- The visible, moving face of a robot that speaks with guests; replaceable on site.
- Datum: midway between the eyes; x across, z up.
- Eyeballs Ø26 at x ±33, with lids that swing round them out to a radius of 14.3. Lips meet at z −70.5.
- Behind it, a rigid skull and jaw leave about 3 mm. The jaw turns 10° about an axis 50 mm behind the eyes and 52 below; its servo gives 0.29 N m.
- Sixteen cords pull up to 5 mm, at (±16, 21), (±30, 22), (±44, 20), (±46, −28), (±7, −64), (±19, −63), (±30, −65) and (±40, −60). Each ends in a button Ø9 × 0.8.
- Magnets wait in the skull at (0, 10), (±18, 59), (±47, 52), (±55, −32) and (±23, −30), and in the jaw at (0, −96) and (±13, −85).
- A helmet hides the rim. 40 a year.

Small servos must fold and stretch it, so it is a very soft silicone, Shore 00-30. Opening the jaw against it takes an estimated 0.2 of the 0.29 N m, still to be tested.

It is moulded between an outer form and a core, 2.8 mm thick where the face is even, and thicker at the nose and lips. The core also shapes the pockets on the inside, so nothing is cut afterwards. Sixteen pockets, 1.2 mm deep, take the cords' buttons and leave about 1.6 mm of even skin before them. The outer form has no dimples at the mouth's corners: 1.2 mm deep at (±21, −69), they would thin the skin to about 1.6 mm there, and to about 0.7 before the buttons at (±19, −63), just where cords and jaw pull at it. Twelve stepped pockets take an 8 × 1 mm magnet and a Ø12 patch that shuts it in, so no glue holds the skin to the skull. It lifts off once the helmet is off and the sixteen cords are loosed at their servos.

The eye openings are almond-shaped. Behind them the skin is hollowed to a radius of 14.6 mm, which keeps it 1.6 mm off the eyeballs and 0.3 mm off the lids. The mouth is a slit 34 mm wide. Its ends and the corners of the eye openings are rounded to a radius of 0.5 mm, since so soft a silicone would tear from sharp corners as it stretches.

The part in build123d (millimetres):

```python
"""Face skin. Silicone of Shore 00-30, which takes an estimated 0.2 N m to open the jaw. Magnets hold it on the skull, and its lower lip and chin on the jaw.
The datum midway between the eyes lies at (0, -61.5, 1546) here, and the face looks toward -y."""

import math
from bisect import bisect
from functools import cache
from build123d import *

BOND = 0.1
FAR = 400
ADD, CUT, KEEP = Mode.ADD, Mode.SUBTRACT, Mode.INTERSECT
BOTH = (1, -1)
VIEWS = {"X": Plane.YZ, "Y": Plane.XZ, "Z": Plane.XY}  # sketches in (y, z), (x, z) and (x, y)
AXES = {"X": Vector(1, 0, 0), "Y": Vector(0, 1, 0), "Z": Vector(0, 0, 1)}
X, Y, Z = AXES.values()


def sin(angle):
    return math.sin(math.radians(angle))


def cos(angle):
    return math.cos(math.radians(angle))


def outline(points, r=0):
    """A polygon of (u, v) or (u, v, radius), with its corners rounded by r where they name no radius."""
    corners, runs = [Vector(p[0], p[1]) for p in points], []
    for k, p in enumerate(corners):
        radius = points[k][2] if len(points[k]) > 2 else r
        back, on = corners[k - 1] - p, corners[(k + 1) % len(corners)] - p
        a, b = back.normalized(), on.normalized()
        half = math.acos(max(-1, min(1, a.dot(b)))) / 2
        if not radius or half > 1.56:
            runs.append((p,))
            continue
        reach = min(radius / math.tan(half), 0.499 * back.length, 0.499 * on.length)
        radius = reach * math.tan(half)
        runs.append((p + a * reach, p + (a + b).normalized() * (radius / math.sin(half) - radius), p + b * reach))
    edges = []
    for run, following in zip(runs, runs[1:] + runs[:1]):
        if len(run) == 3:
            edges.append(Edge.make_three_point_arc(*run))
        edges.append(Edge.make_line(run[-1], following[0]))
    face = Face(Wire(edges))
    return face if face.normal_at().Z > 0 else -face


def both_sides(half):
    """The points of a symmetric outline from those with u >= 0."""
    return [*half, *((-p[0], *p[1:]) for p in reversed(half) if p[0])]


def flipped(points):
    return [(-p[0], *p[1:]) for p in points]


def pad(axis, sketches, lo=-FAR, hi=FAR, mode=ADD):
    """Extrudes one sketch, or a list of them, in the part that is being built."""
    sketches = sketches if isinstance(sketches, list) else [sketches]
    extrude([(VIEWS[axis] * s).translate(AXES[axis] * lo) for s in sketches], hi - lo, dir=AXES[axis], mode=mode)


def pocket(axis, sketches, lo=-FAR, hi=FAR):
    pad(axis, sketches, lo, hi, CUT)


def trim(axis, sketch, lo=-FAR, hi=FAR):
    """Keeps what lies within the sketch."""
    pad(axis, sketch, lo, hi, KEEP)


def peg(at, way, d, length):
    return Solid.make_cylinder(d / 2, length, Plane(at, z_dir=way))


def spun(profile, r=0):
    """The solid of a profile (radius, z) about z."""
    return Solid.revolve(Plane.XZ * outline(profile, r), 360, Axis.Z)


def eased(table, x):
    """The row of a table (x, ...) at x, on curves through its rows that never overshoot them."""
    k = min(max(bisect([row[0] for row in table], x) - 1, 0), len(table) - 2)
    rates = [[(v - u) / (b[0] - a[0]) for u, v in zip(a, b)] for a, b in zip(table, table[1:])]
    slopes = [rates[0], *([2 * p * q / (p + q) if p * q > 0 else 0 for p, q in zip(a, b)] for a, b in zip(rates, rates[1:])), rates[-1]]
    h = table[k + 1][0] - table[k][0]
    t = min(max((x - table[k][0]) / h, 0), 1)
    return [(1 + 2 * t) * (1 - t) ** 2 * a + t * (1 - t) ** 2 * h * p + t * t * (3 - 2 * t) * b + t * t * (t - 1) * h * q
            for a, b, p, q in zip(table[k], table[k + 1], slopes[k], slopes[k + 1])]


FACE = ((1434.5, 8, -79, -60, 2), (1438, 19, -86, -42, 2), (1446, 31, -89, -18, 1.9), (1458, 45, -89, 8, 1.95), (1476, 56, -90, 28, 2.05), (1500, 64, -88, 42, 2.2),
        (1524, 66, -86, 46, 2.3), (1546, 66, -86, 46, 2.3), (1566, 66, -90, 46, 2.3), (1592, 65, -90, 46, 2.3), (1622, 59, -83, 46, 2.3))  # z, half width, front, back, fullness
NOSE = ((1492, 0, 9), (1498, 5, 9), (1503, 16, 9), (1510, 23, 9), (1518, 20, 8.5), (1531, 12, 8), (1545, 6, 8.5), (1564, 0, 11))  # z, height, half width
FEATURES = ((12, 1506, 6, 6.5, 6), (4.5, 1481, 10, 5, 4.8), (0, 1475.5, 17, 1.8, -3), (0, 1469.5, 12, 5.2, 6.4), (0, 1446, 13, 8, 1),
            (22, 1547, 14, 11, -4.5), (38, 1516, 19, 19, 3.5), (36, 1566, 20, 7, 1))  # nostrils, lips, chin, eye sockets, cheeks and brows: x, z, half width, half height, rise
EYE = (33, -61.5, 1546)
EYE_D = 26
MOUTH_Z = 1475.5
SKIN_T = 2.8
ANCHOR, PATCH = (9, 0.8, 0.4), (12, 0.15)  # a button that is bonded into a pocket of the skin at each cord: diameter, thickness, depth; and a patch over each magnet
FACE_EDGE = [(-130, 1420), (-68, 1420), (-67, 1435), (-53, 1446, 30), (-39, 1460, 40), (-26, 1490, 60), (-26, 1616), (-130, 1622)]
SKIN_MAGNET = (8, 1)
SKULL_MAGNETS, JAW_MAGNETS = both_sides([(0, 1556), (18, 1605), (47, 1598), (55, 1514), (23, 1516)]), both_sides([(0, 1450), (13, 1461)])


def face_rise(x, z, inset):
    """How far the features stand out there; only the broad ones show beneath the skin."""
    _, nose, nose_width = eased(NOSE, z)
    bumps = [(rise, ((x - s * u) / w) ** 2 + ((z - v) / h) ** 2) for u, v, w, h, rise in FEATURES for s in (BOTH if u else (1,)) if not inset or w > 13 and h > 10]
    if not inset:
        bumps.append((nose, (x / nose_width) ** 2))
    elif inset == SKIN_T:
        bumps.append((13, (x / 6.5) ** 2 + ((z - 1516) / 12) ** 2))  # the hollow of the nose
    return sum(rise * math.exp(-d) for rise, d in bumps)


def face_row(z, inset):
    return eased(FACE, z - inset * max(1460 - z, 0) / (1460 - FACE[0][0] - inset))


def face_section(z, inset):
    _, half, front, back, n = face_row(z, inset)
    points = []
    for k in range(-22, 23):
        angle = 180 * (0.22 * k / 22.5 + 0.78 * (k / 22.5) ** 3)
        radius = (abs(cos(angle)) ** n + abs(sin(angle)) ** n) ** (-1 / n)
        x, y = (half - inset) * radius * sin(angle), (front + back - (back - front - 2 * inset) * radius * cos(angle)) / 2
        points.append((x, y - face_rise(x, z, inset) * (abs(angle) < 80), z))
    return Wire([Edge.make_spline(points, periodic=True, parameters=list(range(46)))])


@cache
def face_body(inset=0):
    """The face with its features, or the smooth form that lies so far beneath."""
    low, high, count = FACE[0][0] + inset, FACE[-1][0] + inset / 4, 24 if inset else 60
    return Solid.make_loft([face_section(low + (high - low) * (k / (count - 1)) ** 1.25, inset) for k in range(count)])


def face_front(x, z, inset):
    """The y of the smooth form that lies so far beneath the face."""
    _, half, front, back, n = face_row(z, inset)
    return (front + back - (back - front - 2 * inset) * (1 - abs(x / (half - inset)) ** n) ** (1 / n)) / 2 - face_rise(x, z, inset)


def face_openings():
    """Eyes and mouth. Their corners are rounded, for the soft silicone would tear from sharp ones."""
    x, _, z = EYE
    almond = [(x - 11.5, z - 2, 0.5), (x - 4, z + 6, 12), (x + 7, z + 6.5, 12), (x + 15, z + 1, 0.5), (x + 6, z - 5.5, 14), (x - 4, z - 5, 14)]
    return [outline(almond), outline(flipped(almond)), outline(both_sides([(0, MOUTH_Z - 1), (17, MOUTH_Z - 0.4, 0.5), (17, MOUTH_Z + 0.6, 0.5), (0, MOUTH_Z + 1)]))]


def eye_sockets(radius):
    return [Solid.make_sphere(radius).translate((s * EYE[0], *EYE[1:])) for s in BOTH]


def skin_places(points):
    """On the skin's inside, with z pointing out of the face."""
    at = lambda x, z: Vector(x, face_front(x, z, SKIN_T), z)
    return [Plane(at(x, z), z_dir=(at(x + 3, z) - at(x - 3, z)).cross(at(x, z + 3) - at(x, z - 3))).offset(ANCHOR[2]).location for x, z in points]


def cord_grips():
    return [(s * x, z - PULL) for deck in PULLS for _, x, z in deck for s in BOTH]


def anchor_pockets():
    (d, top), patch = SKIN_MAGNET, (PATCH[0] + BOND) / 2
    stepped = spun([(0, top), (d / 2, top), (d / 2, 0), (patch, 0), (patch, -2.5), (0, -2.5)])
    return [place * peg((0, 0, ANCHOR[1]), -Z, ANCHOR[0] + BOND, 3) for place in skin_places(cord_grips())] + [place * stepped for place in skin_places(SKULL_MAGNETS + JAW_MAGNETS)]


PULL = 8
PULLS = ((("inner brow", 16, 1575), ("middle brow", 30, 1576), ("outer brow", 44, 1574), ("cheek", 46, 1526)),
         (("upper lip", 7, 1490), ("lip raiser", 19, 1491), ("mouth corner", 30, 1489), ("jowl", 40, 1494)))  # where the cords leave the skull

with BuildPart() as mask:
    add(face_body(), clean=False)
    add(face_body(SKIN_T), mode=CUT, clean=False)
    trim("X", outline(FACE_EDGE))
    pocket("Y", face_openings(), -FAR, -55)
    add(eye_sockets(EYE_D / 2 + 1.6), mode=CUT)
    add(anchor_pockets(), mode=CUT, clean=False)

result = mask.part
```
